When a 208 kg floor robot backs into a wall or a pillar, this part must touch first. Switches and filter caps stand up to 18 mm out from its rear panel. Two steel foot plates under the tail receive the part. Their seats for it are 550 mm apart, 206 mm above the floor and 19 mm ahead of the panel's face, and they are square to a line that leans 23 degrees from plumb, down and to the rear. A 9 mm hole in the middle of each seat vents a tube that is welded there. Two ultrasonic sensors look straight back from 228 mm above the floor and need a free view. Stay at least 90 mm above the floor and within 620 mm of width. Take 1,000 N at the middle. The yearly need is 300.

A single bent tube does it: two legs of 94 mm, square to the foot plates, and a crossbar between them. Along the 23 degree lean the bar comes to 94 × sin 23° = 37 mm behind the plates. With the tube's radius, its rear face is 30 mm behind the panel, 12 mm beyond the furthest switch. The bar's middle lies at 120 mm above the floor, well under the sensors' view, and its underside at 107 mm.

The tube is 25.4 × 1.9 mm S235. Taken as freely supported over 550 mm, 1,000 N gives 137 N m, and 137,500 / 767 mm³ is 179 MPa, below the 235 of yield.

Bends of 40 mm radius to the tube's middle leave no corner to catch on, and one bent length needs no welds in the bar. The ends are cut square to sit flat on the plates. It is welded to them and powder-coated.

The part in FreeCAD (millimetres):

```python
"""Rear guard. The origin lies midway between the foot plates' seats, and z runs up along the legs, which lean 23 degrees in the robot."""

import math

import FreeCAD as App
import Part
from FreeCAD import Vector

SMALL_TUBE = 25.4
TUBE_WALL = 1.9
GUARD_X = 275
GUARD_DROP = 94
GUARD_R = 40

d = SMALL_TUBE
r = GUARD_R
wall = TUBE_WALL

bend_x = GUARD_X - r
bend_z = -GUARD_DROP + r
k = r * math.sqrt(0.5)

right_top = Vector(GUARD_X, 0, 0)
right_leg = Vector(GUARD_X, 0, bend_z)
right_mid = Vector(bend_x + k, 0, bend_z - k)
right_bar = Vector(bend_x, 0, -GUARD_DROP)
left_bar = Vector(-bend_x, 0, -GUARD_DROP)
left_mid = Vector(-bend_x - k, 0, bend_z - k)
left_leg = Vector(-GUARD_X, 0, bend_z)
left_top = Vector(-GUARD_X, 0, 0)

path = Part.Wire([
    Part.LineSegment(right_top, right_leg).toShape(),
    Part.Arc(right_leg, right_mid, right_bar).toShape(),
    Part.LineSegment(right_bar, left_bar).toShape(),
    Part.Arc(left_bar, left_mid, left_leg).toShape(),
    Part.LineSegment(left_leg, left_top).toShape(),
])


def rod(radius):
    profile = Part.Wire([Part.Circle(right_top, Vector(0, 0, -1), radius).toShape()])
    return path.makePipeShell([profile], True, False)


result = rod(d / 2).cut(rod(d / 2 - wall))
Part.show(result)
```
